Above the flight board of a toy quadcopter we need a support for a Wi-Fi video board. It also clamps the flight board and presses a foam pad onto a pressure sensor.

Craft datum: x from the centreline, y aft, z up. The flight board's top is at z 20.0.
- Two 1.4 × 5 mm tapping screws at (±7.6, 11) go through the 0.8 mm board into posts below. Heads are 2.7 mm wide.
- Video board: 11.6 × 24 mm, 1.8 g, taped on, underside at z 24, centred at (0, 8.5).
- Foam pad: 5 mm square, at (−7, 5.7); its upper face belongs at z 22.4.
- Plugs at x ±7.3, y −2.7 and 16.9, are pressed in from above and must stay reachable. Parts under the video board stand up to 1.6 mm high.

The load is little more than the screws' clamping. 200,000 a year.

A small table does all three jobs in one ABS moulding. Its top is 1 mm thick and matches the video board, 11.6 × 24 mm. At 5.8 mm from the centreline its edges stop 1.5 mm short of the middles of the plugs at x ±7.3, so these can be reached from above. Its underside is at z 23, 3 mm over the flight board, so the 1.6 mm parts clear.

Two hollow feet stand at the screws. Each has a 3.3 mm well, so the screw head sinks to 1 mm above the board. Of the 5 mm screw, 3.2 mm is then left to grip the post, and the clamp force goes straight down through the foot and not through the table.

Toward −x the table widens over the sensor, where a 4.6 mm square pad drops 0.6 mm to set the foam's height. Two 6 mm windows open the middle. Everything draws vertically, so a two-plate mould is enough.

The part in CadQuery (millimetres):

```python
"""Carrier. A table over the flight board: its two feet clamp the board, the video module is taped on top, and a foam pad under it presses on the barometer."""

import cadquery as cq

WALL = 1
SIDES = (1, -1)
CLEAR_D = 1.6
WELL_D = 3.3
BOARD_Z, BOARD_T = 19.2, 0.8
BOARD_TOP = BOARD_Z + BOARD_T
BOARD_SCREW = (7.6, 11)
BAROMETER, BAROMETER_H, FOAM, FOAM_ROUND, FOAM_SQUEEZE = (-7, 5.7), 1, (5, 5, 2), 0.8, 0.3
FOAM_Z = BOARD_TOP + BAROMETER_H - FOAM_SQUEEZE * FOAM[2]
CARRIER_Z, CARRIER_Y = 23, 8.5
VIDEO = (11.6, 24, 0.8)


def rounded(w, h, r, *at):
    return cq.Sketch().push(at).rect(w, h).reset().vertices().fillet(r)


def both(point):
    return [(side * point[0], *point[1:]) for side in SIDES]


base = cq.Workplane("XY", origin=(0, 0, CARRIER_Z))
top = cq.Workplane("XY", origin=(0, 0, CARRIER_Z + WALL))
screws = both(BOARD_SCREW)

plate = base.placeSketch(rounded(*VIDEO[:2], 1.5, (0, CARRIER_Y))).extrude(WALL)

x0, y0 = BAROMETER[0] - FOAM[0] / 2, BAROMETER[1] - FOAM[1] / 2
tab = (
    base.moveTo(x0, y0)
    .rect(-x0, BOARD_SCREW[1] - y0, centered=False)
    .extrude(WALL)
    .edges("|Z")
    .edges("<X")
    .edges("<Y")
    .fillet(1)
)

feet = (
    top.pushPoints(screws)
    .circle(WELL_D / 2 + WALL)
    .extrude(BOARD_TOP - CARRIER_Z - WALL, taper=1)
)
holes = (
    cq.Workplane("XY", origin=(0, 0, BOARD_TOP))
    .pushPoints(screws)
    .circle(CLEAR_D / 2)
    .extrude(CARRIER_Z - BOARD_TOP)
)
wells = top.pushPoints(screws).circle(WELL_D / 2).extrude(BOARD_TOP - CARRIER_Z, taper=1)

pad = base.placeSketch(
    rounded(FOAM[0] - 0.4, FOAM[1] - 0.4, FOAM_ROUND, BAROMETER)
).extrude(FOAM_Z + FOAM[2] - CARRIER_Z, taper=3)

windows = base.placeSketch(
    rounded(6, 6, 1, *[(0, CARRIER_Y + side * 5.5) for side in SIDES])
).extrude(WALL)

result = plate.union(tab).union(feet).cut(holes).cut(wells).union(pad).cut(windows)
```
